A helical pinion slides onto a 32 mm gearbox shaft up to a shoulder. We need the piece that keeps it there. Datum: the floor of a recess in the pinion's free end, 46 mm in diameter and 7.5 mm deep, with a 1 mm fillet in its corner. The shaft stops 0.5 mm short of that floor and has an M10 thread in its end. A steel beam passes 9.5 mm from the floor, and nothing may touch it. The helix pushes the pinion along the shaft with up to 505 N, in either direction as the drive reverses. There is grease and some dust. One pinion to a module: 200 a year.

The beam leaves 9.5 mm, and an M10 cap screw's head alone is 10 high. So the screw is countersunk and its head lies flush in the washer.

At 7 mm thick, the washer takes a 90° countersink 22.4 wide and still has a short straight bore of 11 mm below it. It ends 0.5 mm inside the recess, so 2.5 mm remains to the beam.

The 44 mm diameter reaches 6 mm beyond the shaft, over the pinion. But the fillet in the recess's corner begins at 46 − 2 × 1 = 44 mm too, so a sharp lower edge has no clearance there: slightly over size or off centre, it rides on the fillet and the washer doesn't lie flat. So the edge on the side that bears has a 0.5 mm chamfer like the other one. The flat face ends at 43 mm, 0.5 mm short of the fillet all round, which still leaves 5.5 mm over the pinion. As the shaft stops short, the screw's pull goes into the pinion and holds it on its shoulder against the 505 N both ways. The washer is turned and parted from C45 bar, then faced and chamfered on the side that bears.

The model, in CadQuery:

```python
"""End washer."""

import cadquery as cq

CLEARANCE_D = {3: 3.4, 5: 5.5, 6: 6.6, 8: 9, 10: 11}
EDGE_BREAK = 0.5
END_WASHER_D, END_WASHER_T = 44, 7
END_M = 10
END_HEAD_D = 22.4

washer = (
    cq.Workplane("XY")
    .circle(END_WASHER_D / 2)
    .extrude(END_WASHER_T)
    .edges("%CIRCLE")
    .chamfer(EDGE_BREAK)  # the lower one clears the fillet in the recess
    .faces(">Z")
    .workplane(origin=(0, 0, END_WASHER_T))
    .cskHole(CLEARANCE_D[END_M], END_HEAD_D, 90)
)

result = washer
```
